A small service door closes an opening in the sloping front of an AGV's hood. The slope leans back 25° from upright. 40 doors a year.

Datum: the opening's lower corner on the hinge side; first across, then up the slope.
- The opening is 335 x 154 mm with 3 mm corner radii, in 3 mm painted sheet. The door must lie flush in it.
- Two hinges with 1.5 N m of friction each lie on the outside, with their axis along the opening's edge. Each takes two M3 screws in the door, 14 mm across, at 18 and 46 mm, and at 110 and 138 mm up.
- A quarter-turn lock with a 22 mm neck sits at 273 and 82 mm. Its key is also the handle.
- The door should stay where it is left.

To lie flush in 3 mm sheet, the door is 3 mm sheet as well: DC01, laser-cut flat, tapped, and painted like the hood.

It measures 332 x 151 mm, which leaves a gap of 1.5 mm all round. That absorbs the paint and the small play of the hinge screws, and still looks even.

The four hinge holes are tapped M3 directly. Six turns of thread in 3 mm of steel hold a door this light, and no nuts stand out behind. The lock sits in a 22.3 mm hole, and as its key pulls the door open, there is no handle to fit.

The door weighs about 1.2 kg. On the slope its weight turns it with at most 12 N x sin 25° x 0.17 m = 0.9 N m. The hinges hold 3 N m together, so it stays put at any angle. Opening it takes about 11 N at the key, plus its weight.

CAD program (build123d, mm):

```python
"""Door. The opening's lower corner on the hinge side lies at x = -192, y = 68; y runs up the slope, and the outer face is at z = 0."""

from math import acos, sin, tan
from build123d import *

SIDES = (-1, 1)
AFT = (0, 1, 0)
PLAN = Plane.XY
END = Plane.XZ
PANEL_HOLE = 22.3  # for the lock's 22 mm neck; the same hole as for IEC 60947-5-1 buttons
SKIN = 3
DOOR, DOOR_GAP, DOOR_LOCK_AT = (-192, 143, 68, 222), 1.5, (81, 150)
HINGES_AT = [(DOOR[0], 100), (DOOR[0], 192)]
HINGE_SCREWS = [(u * 14, v * 14) for u in SIDES for v in SIDES]


def moved(points, u, v):
    return [(p + u, q + v) for p, q in points]


def eased(corners):
    """For each corner (u, v), (u, v, radius) or (u, v, -chamfer): where its edge ends, the middle of its arc, and where the next edge starts."""
    points = [Vector(*c[:2]) for c in corners]
    for k, corner in enumerate(corners):
        here, size = points[k], corner[2] if len(corner) > 2 else 0
        back, on = (points[k - 1] - here).normalized(), (points[(k + 1) % len(points)] - here).normalized()
        if size > 0:
            half = acos(back.dot(on)) / 2
            yield here + back * (size / tan(half)), here + (back + on).normalized() * (size / sin(half) - size), here + on * (size / tan(half))
        else:
            yield here - back * size, None, here - on * size


def outline(*corners):
    """A face through corners, rounded or chamfered as they say."""
    bits, edges = list(eased(corners)), []
    for (start, middle, end), following in zip(bits, bits[1:] + bits[:1]):
        if middle is not None:
            edges.append(Edge.make_three_point_arc(start, middle, end))
        edges += [Edge.make_line(a, b) for a, b in ((start, start if middle is not None else end), (end, following[0])) if (b - a).length > 1e-6]
    return Face(Wire(edges))


def window(u0, u1, v0, v1, radius=0):
    return outline((u0, v0, radius), (u1, v0, radius), (u1, v1, radius), (u0, v1, radius))


def normal(plane):
    return Vector(AFT) if plane is END else plane.z_dir


def spots(plane, level, points):
    """Points of a plane, at a level along x, y or z (along its normal, if it is slanted)."""
    return [plane.from_local_coords(tuple(p)) + normal(plane) * level for p in points]


def prism(face, plane, start, end, mode=Mode.ADD):
    extrude(Pos(normal(plane) * min(start, end)) * (plane * face), abs(end - start), dir=normal(plane), mode=mode)


def bosses(points, d, plane, start, end, mode=Mode.ADD):
    with Locations(*[Plane(p, z_dir=normal(plane)) for p in spots(plane, (start + end) / 2, points)]):
        Cylinder(d / 2, abs(end - start), mode=mode)


def holes(points, d, plane, start, end):
    bosses(points, d, plane, start, end, Mode.SUBTRACT)


with BuildPart() as door:
    prism(window(DOOR[0] + DOOR_GAP, DOOR[1] - DOOR_GAP, DOOR[2] + DOOR_GAP, DOOR[3] - DOOR_GAP, 2), PLAN, -SKIN, 0)
    holes([p for at in HINGES_AT for p in moved(HINGE_SCREWS[2:], *at)], 3, PLAN, -SKIN, 0)
    holes([DOOR_LOCK_AT], PANEL_HOLE, PLAN, -SKIN, 0)

result = door.part
```
